The left wall of a benchtop fume enclosure must let people see the work, and it carries about 100 N of the overhead unit's weight. With x from the overhead unit's rear face and z from the bench, in mm, it stands on a tray floor at z 1.2, in a 7.2 mm slot between kerb and rim, ahead of a flange at x 5.2 and under a ceiling at z 600; the steel frame has M6 threads at (24, 116), (24, 308), (24, 500), (92, 575), (416, 575) and (586, 15), a sampling probe needs a 10 mm port at (254, 521), and the shut sash rests on the front edge, in a plane that passes x 503 at z 600 and slopes forward by 10 degrees toward the foot. We need 400 a year for rooms at 15 to 35 °C, with solvent vapour and mild detergent.

The wall has to be clear and large, and 400 a year don't pay for a mould, so a router cuts it from cast acrylic sheet. Solvent splashes can craze acrylic; I accept that for the view.

The slot sets the thickness: 6 mm leaves 1.2 mm of play in 7.2 mm. Load doesn't decide it, since 100 N on the narrowest level section is 100 / (484 x 6) = 0.03 MPa.

Acrylic grows more than the steel frame. The two screws farthest apart are 747 mm from each other, and 747 x 0.00007 x 20 K = 1.0 mm. The six holes are therefore 8 mm for M6, with 1 mm free round each screw.

The front edge is cut at 10 degrees, so the sash leans on it by its own weight and needs no other stop. The top edge ends at z 599.5, just under the ceiling. The corners have 2 mm radii, and the port is a plain 10 mm hole.

The part in build123d (millimetres):

```python
"""Left panel, drawn lying flat: x is as in the brief, y is the height above the bench, and z runs outward from the inner face."""

from math import radians, tan
from build123d import *

SHEET = 1.21
CEILING = 600
FRONT_X, LEAN = 503, 10  # the front plane at the ceiling, and its slope
PANEL, PANEL_HOLE = 6, 8  # the holes let the acrylic grow
WALL_BACK = 7
WALL_SCREW_X, WALL_SCREW_Z = 24, (116, 308, 500)
SKIRT_SCREW_X, SKIRT_SCREW_Z = (92, 416), 575
PORT_AT, PORT_D = (254, 521), 10
SILL_X = 586
SILL_Z = 15


def front_x(z):
    return FRONT_X + (CEILING - z) * tan(radians(LEAN))


WALL_SCREWS = [(WALL_SCREW_X, z) for z in WALL_SCREW_Z]
SKIRT_SCREWS = [(x, SKIRT_SCREW_Z) for x in SKIRT_SCREW_X]
SILL_SCREW = [(SILL_X, SILL_Z)]
holes = [(PORT_AT, PORT_D)]

foot, top = SHEET, CEILING - 0.5
with BuildPart() as panel:
    with BuildSketch() as outline:
        Polygon((WALL_BACK, foot), (front_x(foot), foot), (front_x(top), top), (WALL_BACK, top), align=None)
        fillet(outline.vertices(), 2)
        for at, d in [(at, PANEL_HOLE) for at in WALL_SCREWS + SKIRT_SCREWS + SILL_SCREW] + holes:
            with Locations(at):
                Circle(d / 2, mode=Mode.SUBTRACT)
    extrude(amount=PANEL)

result = panel.part
```
